A wafer prealigner's lift and spindle hang from a carrier that slides 10 mm either way along x; 200 a year, clean and dry room. In mm, with x and y from the unit's middle and z from the face where the lift's upright hangs, four carriages 20 wide, with M3 threads 3 deep on 10 x 15, offer their faces at z 3.5, x 30 and 88, y ±57.5; the upright has 3 mm dowels at x 27 and 62 and M3 threads at x 22, 46 and 68, all at y 43.5, a 6 mm lead screw runs at y 0, z -0.5 to a nut holder at x -6 with M3 screws at y ±17, z 4, and a 4 mm stop pin stands at x 76, y 42. Panels at y ±69 and 6 mm posts at x 120.5, y ±65.5 stay fixed, while a drive (x 8 to 36, y 12 to 40) and the lift stage (x 38 to 107.5, y -32.2 to 30.5) pass through.

With the drive and the lift stage passing through its middle, the carrier becomes a frame, milled from 8 mm 6061-T6 and anodised.

The carriage seats are cut down to 3.5 mm. A 6 mm screw then enters the carriage by 2.5 of its 3 mm. Only the rear shoulder locates the carriages; the front one stands 0.5 mm clear, because two tight shoulders would force the rails against each other. Seats, shoulder and dowel holes share one set-up, which squares the upright to the travel.

The lead screw reaches 2.5 mm into the plate's underside. A groove 8 mm wide and 3.2 mm deep lets it through the end bar, and that bar is 11 mm wide to hold the nut holder's 7 mm threads.

At full stroke two square corners would run into the posts. Bevelled by 18 mm, they pass with 2.7 mm to spare. The dowel holes are 0.02 mm over size, so the plate slips onto its upright.

The model, in build123d:

```python
"""Shift plate."""

import math
from build123d import *

UP = (0, 0, 1)
RIGHT = (1, 0, 0)
LEFT = (-1, 0, 0)
REAR = (0, 1, 0)
UNDER = (Align.CENTER, Align.CENTER, Align.MAX)
SIDES = (-1, 1)
PITCH = {2: 0.4, 2.5: 0.45, 3: 0.5, 4: 0.7, 5: 0.8, 8: 1}  # M8 is fine
CLEAR = {2: 2.2, 2.5: 2.7, 3: 3.4, 4: 4.5}
MILL_R = 3.5
DOWEL_D = 3
PRESS = 0.02  # the stop pin's hole is reamed so much under size
DOWEL_PLAY = 0.02  # and the dowel holes so much over size, as the plate slips onto two dowels
STOP_PIN_D = 4
RAIL_9 = dict(w=9, h=6.5, pitch=20, sink=3.5, top=10, gap=2, wide=20, long=28.9, along=10, across=15, deep=3)
SCREW_D = 6
SHIFT_RAIL_Y = 57.5
SHIFT_CARRIAGE_X = (30, 88)
SHIFT_X, SHIFT_W, SHIFT_T, SHIFT_LEDGE, SHIFT_CORNER = (-6, 118), 136, 8, 3.5, 2
SHIFT_BEVEL = 18  # two corners clear the deck's posts
SHIFT_SHOULDER = SHIFT_RAIL_Y - RAIL_9["wide"] / 2
SHIFT_SHOULDERS, SCREW_WAY, SCREW_WAY_DEEP = (0.5 - SHIFT_SHOULDER, SHIFT_SHOULDER), SCREW_D + 2, 3.2
SHIFT_WINDOW = ((5, -34), (110, -34), (110, 32), (39, 32), (39, 40.5), (5, 40.5))
SHIFT_HOLDER_Y = 17
SHIFT_STOP = (76, 42)
UPRIGHT_Y = 40
UPRIGHT_T = 7
UPRIGHT_MID, UPRIGHT_SCREW_X, UPRIGHT_DOWEL_X = UPRIGHT_Y + UPRIGHT_T / 2, (22, 46, 68), (27, 62)


def spot(x, y, z, way=UP):
    """A place on a face, its z pointing out of the metal."""
    return Location(Plane((x, y, z), x_dir=REAR if way[0] else RIGHT, z_dir=way))


def both(size, middle=0):
    return middle - size / 2, middle + size / 2


def square(along, across, x=0, y=0):
    return [(x + i * along / 2, y + j * across / 2) for i in SIDES for j in SIDES]


SHIFT_CARRIAGES = [(x, s * SHIFT_RAIL_Y) for s in SIDES for x in SHIFT_CARRIAGE_X]
SHIFT_CARRIAGE_SCREWS = [p for x, y in SHIFT_CARRIAGES for p in square(RAIL_9["along"], RAIL_9["across"], x, y)]


def block(x, y, z, mode=Mode.ADD):
    with Locations((sum(x) / 2, sum(y) / 2, sum(z) / 2)):
        Box(abs(x[1] - x[0]), abs(y[1] - y[0]), abs(z[1] - z[0]), mode=mode)


def bore(d, depth):
    Cylinder(d / 2, depth, align=UNDER, mode=Mode.SUBTRACT)


def drilled(d, depth):
    bore(d, depth)
    with Locations((0, 0, -depth)):
        Cone(0, d / 2, 0.3 * d, align=UNDER, mode=Mode.SUBTRACT)


def tapped(d, depth):
    bore(d, depth)
    drilled(d - PITCH[d], depth + 3 * PITCH[d])


def corners(sketch, *points):
    """The sketch's vertices at these points."""
    return [v for v in sketch.vertices() if any(math.dist((v.X, v.Y), p) < 0.01 for p in points)]


def shift_outline():
    half = [(SHIFT_X[1], SHIFT_W / 2 - SHIFT_BEVEL), (SHIFT_X[1] - SHIFT_BEVEL, SHIFT_W / 2), (SHIFT_X[0], SHIFT_W / 2)]
    with BuildSketch() as outline:
        Polygon(*half, *[(x, -y) for x, y in half[::-1]], align=None)
        fillet(outline.vertices(), SHIFT_CORNER)
    return outline.sketch


with BuildPart() as plate:
    with BuildSketch() as plan:
        add(shift_outline())
        Polygon(*SHIFT_WINDOW, align=None, mode=Mode.SUBTRACT)
        fillet(corners(plan, *SHIFT_WINDOW), MILL_R)
    extrude(amount=SHIFT_T)
    for s, shoulder in zip(SIDES, SHIFT_SHOULDERS):  # carriage seats: the rear shoulder locates, the front one stands clear
        block(SHIFT_X, (shoulder, s * SHIFT_W / 2), (SHIFT_LEDGE, SHIFT_T), Mode.SUBTRACT)
    block((SHIFT_X[0], SHIFT_WINDOW[0][0]), both(SCREW_WAY), (0, SCREW_WAY_DEEP), Mode.SUBTRACT)  # the lead screw passes
    with Locations((0, 0, SHIFT_T)):
        with Locations(*SHIFT_CARRIAGE_SCREWS, *[(x, UPRIGHT_MID) for x in UPRIGHT_SCREW_X]):
            bore(CLEAR[3], SHIFT_T)
        with Locations(*[(x, UPRIGHT_MID) for x in UPRIGHT_DOWEL_X]):
            bore(DOWEL_D + DOWEL_PLAY, SHIFT_T)
        with Locations(SHIFT_STOP):
            bore(STOP_PIN_D - PRESS, SHIFT_T)
    with Locations(*[spot(SHIFT_X[0], s * SHIFT_HOLDER_Y, SHIFT_T / 2, LEFT) for s in SIDES]):
        tapped(3, 7)

result = plate.part
```
